A shock absorber's lower mount must swing without sliding, rattling or grease. This part fills the space between two steel pieces. Lengths are from mid-width.

- Inside: a sleeve 60 mm long. It is 24.5 mm across out to 8 mm each way, tapers to 20 mm at 12 mm, and flares again from 25.5 mm.
- Outside: an eye with a 38 mm bore, 35 mm wide, with 1.5 mm chamfers and a groove 1 mm deep at mid-width.
- It must stay fast on both while the sleeve twists 12° each way.
- Load across the axis: 4 kN standing, 12 kN at worst.
- −30 to +80 °C, water and salt.
- Volume: 200,000 a year.

Natural rubber suits a part that lives by twisting. I cure it onto the sleeve over a primer and a rubber-to-metal bonding agent, so the inner joint can't slip; on bare plating the round sleeve would turn in the rubber. The outer joint holds by squeeze: the rubber is moulded 40.5 mm across for a 38 mm bore, which presses it by 16% over the sleeve's thick middle and pushes it into the eye's groove.

The full diameter runs 27 mm. Beyond it, 2 mm bevels help the bush into the eye and leave the rubber somewhere to go. A 1 mm skin runs on along the sleeve to 23 mm each way and covers the steel there.

At 12° the sleeve's middle moves 12.25 × 0.21 = 2.6 mm against 6.75 mm of rubber, a mean shear of about 0.4. The standing load gives 4,000 N / 710 mm² = 5.6 MPa. That is high for rubber, so its life has to be tested.

The part in CadQuery (millimetres):

```python
"""Lower bush."""

import cadquery as cq

LOWER_EYE_W = 35
EYE_BORE = 38
EDGE = 0.5
SLEEVE_D, FLARE_D, FLARE_L = 20, 24.5, 4.5
BELLY_L = 16  # as thick as the flares, inside the rubber
SKIN_D, SKIN_L = 22, 46
BUSH_D = EYE_BORE + 2.5  # the eye squeezes the rubber by 16%

eye_width = LOWER_EYE_W

side = eye_width / 2
section = [
    (FLARE_D / 2, BELLY_L / 2),
    (SLEEVE_D / 2, BELLY_L / 2 + FLARE_L - EDGE),
    (SLEEVE_D / 2, SKIN_L / 2),
    (SKIN_D / 2, SKIN_L / 2),
    (SKIN_D / 2, side - 1),
    (BUSH_D / 2 - 2, side - 2),
    (BUSH_D / 2, side - 4),
]

result = (
    cq.Workplane("XZ")
    .polyline(section + [(x, -z) for x, z in reversed(section)])
    .close()
    .revolve(360, (0, 0), (0, 1))
    .edges("%CIRCLE")
    .filter(lambda e: abs(e.radius() - SKIN_D / 2) < 0.01 and abs(e.startPoint().z) < side)
    .fillet(2)
)
```
